Each fork of our pallet truck is a 4 mm steel channel, open below. It needs a member inside each flange to carry the load back into the frame.

Lengths run from the fork's heel toward the tip, heights from the floor with the forks lowered:
- channel: underside of its top at 81 mm, inner bend radius 8 mm, flange edge at 30 mm, dipping to 11 mm round the pin, where a notch leaves the bore free; the fork tip begins at 1,055 mm
- wheel bracket's pin: 25 mm in diameter, at 805 mm, 33 mm high; it pulls each member toward the tip with 20 kN
- heel plate: from 0 to -8 mm, open below 73 mm for this member
- battery floor: underside at 205 mm, from the heel plate to a bulkhead at -224 mm
- root tie: a plate on the member's inner face, from -26 to -73 mm, 70 to 160 mm high; it hands the pull on to the lug of the lift's crank
- sensor leads: a 20 mm passage at -52 mm, 180 mm high

Keep at least 8 mm off the floor. 240 a year.

One piece of 12 mm S355 runs from the bulkhead to the fork tip, so the pin's pull needs no joint at the heel. It is laser-cut and welded to channel, heel plate, battery floor, bulkhead and the root tie, which takes over the pull behind the heel plate.

Along the fork it stands from 30 to 73 mm, its top just under the channel's bend. The pull gives 20,000 / (12 × 43) = 39 MPa there, before bending.

At the pin, a lower edge at 30 mm would cut into the bore, which reaches down to 20.5 mm. The edge therefore dips to 11 mm, leaving 9.5 mm of steel below the bore. The bore is reamed after welding, and its bearing pressure is 20,000 / (25 × 12) = 67 MPa.

Behind the heel plate it rises to the battery floor and runs back under it as a 42 mm deep rib. A 50 mm radius eases the inner corner. The 20 mm hole passes the leads.

The part in CadQuery (millimetres):

```python
"""Fork stiffener."""

import cadquery as cq

PLATE = 12  # thickness
FORK_T = 4
FORK_TOP, FORK_LOW, FORK_R = 85, 30, 8
STIFFENER_END = -78
TIP_Y = 1055
HEEL_T = 8
BULKHEAD_Y, BULKHEAD_T = -234, 10
FLOOR_Z = 205
RIB_Z = FLOOR_Z - 42  # lower edge of the rib under the battery floor
DUCT = (-52, 180)
DUCT_D = 20
BRACKET_PIVOT = (805, 33)
BRACKET_PIN = 25


def fork_underside():
    """The lower edge of a fork's flange, deepened round the bracket's pivot."""
    y, z = BRACKET_PIVOT
    return [(y - 70, FORK_LOW), (y - 26, z - 22), (y + 26, z - 22), (y + 70, FORK_LOW), (TIP_Y - 60, FORK_LOW), (TIP_Y, FORK_LOW + 10)]


def floor_rib(y):
    """The corners of a rib under the battery floor, from the heel plate to the bulkhead and back to y."""
    return [(-HEEL_T, FLOOR_Z), (BULKHEAD_Y + BULKHEAD_T, FLOOR_Z), (BULKHEAD_Y + BULKHEAD_T, RIB_Z), (y, RIB_Z)]


top = FORK_TOP - FORK_T - FORK_R
bar = (
    cq.Workplane("YZ")
    .polyline([(STIFFENER_END, FORK_LOW), *fork_underside(), (TIP_Y, top), (-HEEL_T, top), *floor_rib(STIFFENER_END)])
    .close()
    .extrude(PLATE / 2, both=True)
)

# rounded corners: the heel end, the rib and the underside of the fork
bar = bar.edges(cq.selectors.NearestToPointSelector((0, STIFFENER_END, FORK_LOW))).fillet(10)
bar = bar.edges(cq.selectors.NearestToPointSelector((0, STIFFENER_END, RIB_Z))).fillet(50)
bar = (
    bar.edges("|X")
    .filter(lambda e: 0 < e.Center().y < TIP_Y - 1 and e.Center().z < FORK_LOW + 1)
    .fillet(20)
)

holes = (
    cq.Workplane("YZ")
    .moveTo(*BRACKET_PIVOT)
    .circle(BRACKET_PIN / 2)
    .moveTo(*DUCT)
    .circle(DUCT_D / 2)
    .extrude(PLATE, both=True)
)

result = bar.cut(holes)
```
